This block holds a wheel's gearmotor and inner bearing on a robot's baseboard; 20 a year.

Datum: wheel axle, on the face that meets the gear case. x level, y up, z toward the wheel.
- Gearmotor behind the face at (−7, 12.1): 13 mm body, 6 mm pilot 2 mm long, two M1.6 threads 10 mm apart, square to the line between the axes. A pinion turns 0.5 mm above the face.
- Bearing 4 x 9 x 4, from z −8.5 to −4.5.
- Gear case: 2 mm dowels at (9, 16) and (−11, 20.5); M2.5 screws at (12.2, 10) and (−12.2, −9).
- Baseboard: falls 17 degrees toward the wheel, through y −15.3, z −5.75. Along that line, dowels at x −10 and 8, M2.5 screws at −5.5 and 3.5.
- Tie plates at x ±15: M2.5 at z −6, y 6 on plus x, y 2.5 on minus x.

Bearing load: 176 N.

Gear centres, wheel angle and bearing seat all depend on this piece, so I mill it from solid aluminium 6061-T6. The bearing seat, motor pilot and case dowel holes are all cut from the joint face in one set-up, which keeps the gear centres true.

The block is 9.5 mm thick. The seat is 9.02 mm in diameter, a slip fit for retaining compound, and ends at a 1 mm lip. The motor enters a 13.3 mm pocket from behind and stops at a 2 mm wall, as thick as its pilot is long. Its screws are countersunk so that the pinion clears them.

Between seat and pocket 14 − 4.51 − 6.65 = 2.84 mm of metal remains. The outer wall beside the pocket is 1.35 mm.

The foot is faced at 17 degrees, so the block itself sets the wheel's lean without shims. Threads for baseboard and tie plates are 7 mm deep.

The top edge has no holes: no part is fixed there, and a hole would mean drilling from one more side.

CAD program (CadQuery, mm):

```python
"""Motor block. Carries the gearmotor and the inner bearing; its slanted foot sets the camber."""

import math
import cadquery as cq

camber = 17
half_track, axle_z = 54, 60
deck_z = 38.5
lead_in = 0.3
disc_t = 1.5
flange_t = 4.5
wheel_gap = 2
case_t = 10.5
case_screws = ((12.2, 10), (-12.2, -9))
dowel_places = ((9, 16), (-11, 20.5))
dowel_d = 2
dowel_hole_depth = 4.5
block_w, block_t, block_top, block_corner = 30, 9.5, 24, 2
block_knee, block_top_x = 11, 6
foot_toe, foot_y = 11, 36
foot_screws = (-5.5, 3.5)
foot_dowels = (-10, 8)
cheek_screws, cheek_screw_z = {1: 6, -1: 2.5}, -6  # height on each side
tap_depth, tap_drill_depth = 7, 8.5
joint_w = -disc_t / 2 - flange_t - wheel_gap - case_t
module = 0.5
pinion_teeth = 17
gear_teeth = 39
gear_centres = module * (pinion_teeth + gear_teeth) / 2
motor_angle = 120  # puts the left motor ahead of the axle and the right one behind it, so that the two pass each other
seat_d, lip_d, lip_t = 9.02, 7.6, 1  # a slip seat for retaining compound: a press would pinch so thin a ring
inner_bearing_z = lip_t - block_t
motor_d = 13
pilot_d = 6
motor_holes = 10
motor_wall = 2
motor_play = 0.3
thread_pitch = {1.6: 0.35, 2: 0.4, 2.5: 0.45, 3: 0.5}
clear = {1.6: 1.8, 2: 2.2, 2.5: 2.7, 3: 3.2}
countersink_d = 3.6

lean = math.radians(camber)
foot_in, foot_up = half_track - foot_y, deck_z - axle_z  # from the wheel centre to the foot
foot_plane = cq.Plane(
    origin=(
        0,
        foot_in * math.sin(lean) + foot_up * math.cos(lean),
        -foot_in * math.cos(lean) + foot_up * math.sin(lean) - joint_w,
    ),
    xDir=(1, 0, 0),
    normal=(0, -math.cos(lean), -math.sin(lean)),
)


def polar(r, angle):
    return r * math.cos(math.radians(angle)), r * math.sin(math.radians(angle))


motor_at = polar(gear_centres, motor_angle)
motor_screws = [(motor_at[0] + x, motor_at[1] + y) for x, y in (polar(motor_holes / 2, motor_angle + turn) for turn in (90, -90))]


def block_corners():
    """The centres of the blank's round corners; its lowest edge goes when the foot is faced."""
    x, y = block_w / 2 - block_corner, block_top - block_corner
    low = foot_plane.origin.y - block_corner
    return [(foot_toe - block_corner, low), (x, 0), (x, block_knee), (block_top_x, y), (-x, y), (-x, low)]


def turned(*points):
    """A round piece from half its section, as (radius, z)."""
    return cq.Workplane("XZ").polyline(points).close().revolve(360, (0, 0), (0, 1)).val()


def dowel_hole(d, depth, angle=118):
    tip = -depth - d / 2 / math.tan(math.radians(angle / 2))
    return turned((0, 0), (0, tip), (d / 2, -depth), (d / 2, -lead_in), (d / 2 + lead_in, 0))


def tapped_hole(d, depth, drilled):
    core = (d - thread_pitch[d]) / 2
    return turned((0, 0), (0, -drilled - core * 0.6), (core, -drilled), (core, -depth), (d / 2, -depth), (d / 2, 0))


def on_foot(x):
    return cq.Location(foot_plane) * cq.Location((x, 0, 0))


motor_pocket = (
    cq.Workplane("XY", origin=(motor_at[0], motor_at[1], -motor_wall))
    .circle((motor_d + motor_play) / 2)
    .extrude(-block_t)
)
below_foot = cq.Workplane(foot_plane).rect(2 * block_w, 2 * block_w).extrude(block_t)

block = (
    cq.Workplane("XY")
    .polyline(block_corners())
    .close()
    .offset2D(block_corner, "arc")
    .extrude(-block_t)
    .cut(below_foot)
    .pushPoints([(0, 0)])
    .cboreHole(lip_d, seat_d, -inner_bearing_z)
    .pushPoints([motor_at])
    .hole(pilot_d)
    .cut(motor_pocket)
    .pushPoints(motor_screws)
    .cskHole(clear[1.6], countersink_d, 90, motor_wall)
    .pushPoints(case_screws)
    .hole(2.5)
)

# The circular edges to break, as (radius, z)
rims = [(seat_d / 2, 0), (pilot_d / 2, -motor_wall), ((motor_d + motor_play) / 2, -block_t)]
block = (
    block.edges("%CIRCLE")
    .filter(lambda e: any(abs(e.radius() - r) < 1e-3 and abs(e.Center().z - z) < 1e-3 for r, z in rims))
    .chamfer(lead_in)
)

dowel = dowel_hole(dowel_d, dowel_hole_depth)
for place in [cq.Location((x, y, 0)) for x, y in dowel_places] + [on_foot(x) for x in foot_dowels]:
    block = block.cut(dowel.moved(place))

tap = tapped_hole(2.5, tap_depth, tap_drill_depth)
mouths = [cq.Location((side * block_w / 2, height, cheek_screw_z), (0, 1, 0), side * 90) for side, height in cheek_screws.items()]
for place in mouths + [on_foot(x) for x in foot_screws]:
    block = block.cut(tap.moved(place))

result = block
```
